Under the deck of a small bottling machine, two like spindles are each driven by a motor through one pair of gears; this is the large one. The steel pinion has 20 teeth of module 1.5 and 20 degrees, 14 mm wide, and its axis lies 90 mm from the spindle's. The spindle is 20 mm thick with a 6 x 6 x 14 mm feather key, and leaves 16 mm of length between a shoulder ring and a circlip. Torque at the spindle peaks at 5.5 N m, with frequent starts and reversals. An inductive switch, 45 mm from the axis and 3.5 mm below the gear's underside, must see one metal spot a turn. Electronics lie beneath, so no grease may drip. 120 a year.

A centre distance of 90 mm and a 20-tooth pinion of module 1.5 call for 2 x 90 / 1.5 - 20 = 100 teeth. Acetal runs dry on steel, so nothing drips on the electronics. The toothed disc is turned and hobbed from acetal; the hub is turned from steel and its keyway is broached.

The tooth force is 5.5 / 0.075 = 73 N. On a 12 mm face that bends the tooth by about 73 / (12 x 1.5 x 0.45) = 9 MPa, which is low for acetal. The pinion is 2 mm wider, so the mesh stays full if the two sit slightly off in height.

The key is the harder place. It pushes with 5500 / 10 = 550 N on a flank about 2.5 mm high and 8 mm long between its round ends, or 28 MPa. A 35 mm hub makes the bore 16 mm long, so that it covers the whole key and fills the space up to the circlip. But under frequent starts and reversals a keyway in acetal bears only about 20 MPa; a hub in one piece with the teeth would be 40% over that, and the key would beat its slot wide. So the hub is a steel piece of its own, set through the acetal, and steel bears 28 MPa with ease. The program draws the toothed disc; the hub is made to its own drawing, 34.96 mm in diameter to slide into the disc's 35 mm hole, 16 mm long, with a 20 mm bore and a keyway 6 mm wide that reaches 12.8 mm from the axis. A flange on it, 60 mm in diameter and 4 mm thick, lies on top of the toothed disc and is held by four M4 x 16 cap screws from below on a 48 mm circle, which carry 5500 / 24 / 4 = 57 N each. They go into threads in the flange with thread locker, and end level with its top.

Acetal creeps under screw heads, so the torque must not hang on their grip alone. The screws' holes in the disc are a close 4 mm, which keeps it from rocking at each reversal; there they press with only 57 / (4 x 12) = 1.2 MPa. Their heads reach 24 + 3.5 = 27.5 mm from the axis, well inside the switch's 45 mm, so it doesn't see them.

An M5 hole at 45 mm radius takes a steel screw, whose head is the spot that the switch sees.

CAD program (FreeCAD, mm):

```python
"""Gear."""

import math

import FreeCAD as App
import Part
from FreeCAD import Vector

LEAD_IN = 0.5
MODULE = 1.5
GEAR_TEETH = 100
BACKLASH = 0.1
GEAR_W = 12
GEAR_HUB_D = 35
HUB_SCREW_R = 24
FLAG_R = 45


def polar(radius, degrees, z=0):
    return Vector(radius * math.cos(math.radians(degrees)), radius * math.sin(math.radians(degrees)), z)


def bore(shape, diameter, depth, top):
    return shape.cut(Part.makeCylinder(diameter / 2, depth, top - Vector(0, 0, depth)))


def seat(shape, diameter, depth, top):
    """A bore with a lead-in."""
    shape = bore(shape, diameter, depth, top)
    return shape.cut(Part.makeCone(diameter / 2, diameter / 2 + LEAD_IN, LEAD_IN, top - Vector(0, 0, LEAD_IN)))


def gear_outline(teeth):
    """Involute teeth of 20 degrees; one stands on +x."""
    pitch = MODULE * teeth / 2
    base, tip, root = pitch * math.cos(math.radians(20)), pitch + MODULE, pitch - 1.25 * MODULE

    def involute(r):
        return math.degrees(math.tan(math.acos(base / r)) - math.acos(base / r))

    def half(r):
        return 90 / teeth - math.degrees(BACKLASH / 2 / pitch) + involute(pitch) - involute(r)

    edges = []
    for k in range(teeth):
        turn = 360 * k / teeth

        def arc(*points):
            return Part.Arc(*[polar(r, turn + degrees) for r, degrees in points]).toShape()

        edges += [
            arc(*[(r, -half(r)) for r in (root, pitch, tip)]),
            arc((tip, -half(tip)), (tip, 0), (tip, half(tip))),
            arc(*[(r, half(r)) for r in (tip, pitch, root)]),
            arc((root, half(root)), (root, 180 / teeth), (root, 360 / teeth - half(root))),
        ]
    return Part.Face(Part.Wire(edges))


def make_gear():
    """The toothed disc, of acetal; its steel hub is a piece of its own, for the key would beat a slot in acetal wide."""
    gear = gear_outline(GEAR_TEETH).extrude(Vector(0, 0, GEAR_W))
    gear = seat(gear, GEAR_HUB_D, GEAR_W, Vector(0, 0, GEAR_W))
    for degrees in (45, 135, 225, 315):
        gear = bore(gear, 4, GEAR_W, polar(HUB_SCREW_R, degrees, GEAR_W))  # close on the screws M4, which carry the torque
    return bore(gear, 5, GEAR_W, Vector(FLAG_R, 0, GEAR_W))  # M5, for the home flag


result = make_gear()
Part.show(result)
```
